We need the pivot that turns with a latch handle and drives the mechanism behind the door, 20,000 a year. All depths are from the door's outer face, on the turning axis. It runs in a plastic bush, bore 14, from 4 to 12 behind, kept by a 14 × 1 circlip at the rear; a recess 19.8 across is free in front of the bush. The handle's head hinges on a 3 mm pin 4.5 in front, inside a hollow 16.4 wide. A sprung plunger, 8.4 × 8.2 and 5.6 long, sits 1 above the axis and pushes forward on the head. Behind, a five-tooth spline (9.8 outside, 7.6 root, teeth 2.2 wide, 60° apart, the sixth left out 30° to the left of straight down, seen from the front with the latch shut; lead-in 0.5) enters with its tip 9.3 to 12.1 deep, depending on the door, and takes 3 N m. A bolt's 2.4 mm tail, 3.1 in front and 5.4 below the axis, must be able to move in 1.4 when the handle is folded, but be blocked with up to 227 N once it lifts. Weather reaches it.

Pocket, lugs and spline socket all draw along one axis, so this is a zinc die casting, powder coated. Pocket and socket are plugged for the coating: 0.06 to 0.1 of powder on each wall would take up most or all of their 0.1 play a side. The pin's hole and the window are drilled afterwards. The cast journal has 0.6 stock and is turned to 13.95 for the bush, together with the circlip's groove. A 19 mm collar, 2 thick, takes the thrust in front.

The socket runs from 9.2 to 15.4 deep, so 3.3 of spline still engages at the shallowest. Past the lead-in that is 2.8 mm: 3,000/4.35 = 690 N over five teeth, about 50 MPa if they share evenly.

The plunger's pocket splits the front into two lugs of about 3.4 each at the pin. Its floor leaves 0.8 above the socket.

A shield, round about the head pin at radius 5.2, faces the bolt's tail. A drilled 2.8 window admits the tail only in the folded position; when the head lifts, the tail meets the round. The bridge beside the window is the weak spot under hard pulls.

The part in CadQuery (millimetres):

```python
"""Hub."""

from math import asin, cos, degrees, radians, sin, tan
import cadquery as cq

DRAFT = 1
CORE_R = 0.4
BREAK = 0.3
HEIGHT = 9
PIN_D = 3
RUN = 0.1
CLIP_GROOVE = 1.1
BUSH_BORE = 14
BUSH_L = 8
LEVER_W = 24
HEAD_PIN_Z = -4.5
TAIL_Z = -3.1
WINDOW_D = 2.8
COLLAR_D, COLLAR_FACE, COLLAR_BACK, HUB_END = 19, 2, 4, 15.4
JOURNAL_D, HUB_GROOVE_D, HUB_GROOVE_Z = BUSH_BORE - 0.05, 13.4, COLLAR_BACK + BUSH_L + 0.1
LUG_OUT, LUG_R, LUG_FOOT, LUG_LEAN, SHIELD_R, SHIELD_TOP, SHIELD_TILT = 8, 2.6, 3.3, 6, 5.2, -6.8, 4
RIDGE_Y = 1
PLUNGER_W = 8.4
PLUNGER_H = 8.2
PLUNGER_R = 2.4
DETENT_FLOOR = 8.4
SPLINE_D, SPLINE_ROOT, SPLINE_W, SOCKET_FLOOR = 9.8, 7.6, 2.2, 9.2  # deep enough to take up the door's thickness
CAM_NECK = 16.9


def slope(length, angle=DRAFT):
    return length * tan(radians(angle))


def polar(r, angle, center=(0, 0)):
    return center[0] + r * cos(radians(angle)), center[1] + r * sin(radians(angle))


def spline(start, end, play=0):
    """Six teeth less one, so that the handle goes onto the mechanism behind the door in one way only; drafted toward its start."""
    wires = []
    for z in (start, end):
        grow = 2 * (play - slope(CAM_NECK - z, DRAFT / 2))
        root, tip = (SPLINE_ROOT + grow) / 2, (SPLINE_D + grow) / 2
        half = (SPLINE_W + grow) / 2
        foot, nose = degrees(asin(half / root)), degrees(asin(half / tip))
        outline = cq.Workplane("XY", origin=(0, 0, z)).moveTo(*polar(root, -foot))
        for angle, gap in ((0, 60), (60, 60), (120, 60), (180, 60), (240, 120)):
            outline = (
                outline.lineTo(*polar(tip, angle - nose))
                .threePointArc(polar(tip, angle), polar(tip, angle + nose))
                .lineTo(*polar(root, angle + foot))
                .threePointArc(polar(root, angle + gap / 2), polar(root, angle + gap - foot))
            )
        wires.append(outline.close().val())
    return cq.Workplane(obj=cq.Solid.makeLoft(wires, True))


def turned(profile):
    """A solid of revolution about Z from (diameter, z) corners."""
    return (
        cq.Workplane("XZ")
        .polyline([(d / 2, z) for d, z in profile])
        .close()
        .revolve(360, (0, 0), (0, 1))
    )


# Carries the head's pin in two lugs and drives the spline of the mechanism behind the door
groove = HUB_GROOVE_Z + CLIP_GROOVE
journal = [(JOURNAL_D, COLLAR_BACK), (JOURNAL_D, HUB_GROOVE_Z), (HUB_GROOVE_D, HUB_GROOVE_Z), (HUB_GROOVE_D, groove),
           (JOURNAL_D, groove), (JOURNAL_D, HUB_END - BREAK), (JOURNAL_D - 2 * BREAK, HUB_END)]

# round about the head's pin: the bolt's tail runs over it as the handle lifts
arc = [polar(SHIELD_R, a, (RIDGE_Y, HEAD_PIN_Z)) for a in (-DRAFT, -(90 + DRAFT) / 2, -90)]
shield = (
    cq.Workplane("XZ")
    .moveTo(*arc[0])
    .threePointArc(arc[1], arc[2])
    .lineTo(0, HEAD_PIN_Z)
    .lineTo(0, COLLAR_FACE)
    .lineTo(RIDGE_Y + SHIELD_R + slope(COLLAR_FACE - HEAD_PIN_Z), COLLAR_FACE)
    .close()
    .revolve(180, (0, 0), (0, -1))
)
above = (
    cq.Workplane("XY")
    .box(2 * COLLAR_D, 2 * COLLAR_D, COLLAR_D, centered=(True, True, False))
    .rotate((0, 0, 0), (1, 0, 0), SHIELD_TILT)
    .translate((0, 0, SHIELD_TOP))
)
shield = shield.intersect(above)  # highest where the tail bears

eye = [polar(LUG_R, a, (0, HEAD_PIN_Z)) for a in (180 + LUG_LEAN, 270, 360 - LUG_LEAN)]
lugs = (
    cq.Workplane("YZ")
    .moveTo(*eye[0])
    .threePointArc(eye[1], eye[2])
    .lineTo(LUG_FOOT, COLLAR_FACE)
    .lineTo(-LUG_FOOT, COLLAR_FACE)
    .close()
    .extrude(COLLAR_D, both=True)
    .intersect(
        cq.Workplane("YX", origin=(0, 0, COLLAR_FACE))
        .rect(COLLAR_D, 2 * LUG_OUT)
        .extrude(2 * HEIGHT, taper=DRAFT)
    )
)

plunger = (
    cq.Workplane("YX", origin=(0, RIDGE_Y, DETENT_FLOOR))
    .placeSketch(
        cq.Sketch()
        .rect(PLUNGER_H + 2 * RUN, PLUNGER_W + 2 * RUN)
        .vertices()
        .fillet(PLUNGER_R + RUN)
    )
    .extrude(2 * HEIGHT, taper=-DRAFT)
    .faces(">Z")
    .edges()
    .fillet(CORE_R)
)

pin_hole = (
    cq.Workplane("YZ", origin=(0, 0, HEAD_PIN_Z))
    .circle((PIN_D + RUN) / 2)
    .extrude(LEVER_W, both=True)
)
window = cq.Workplane("XZ", origin=(0, 0, TAIL_Z)).circle(WINDOW_D / 2).extrude(COLLAR_D)

hub = (
    lugs.union(shield.translate((0, RIDGE_Y, 0)))
    .union(turned([(0, COLLAR_FACE), (COLLAR_D, COLLAR_FACE), (COLLAR_D, COLLAR_BACK), *journal, (0, HUB_END)]))
    .cut(plunger)
    .cut(spline(SOCKET_FLOOR, HUB_END, RUN))
    .cut(pin_hole)
    .cut(window)
)

result = hub
```
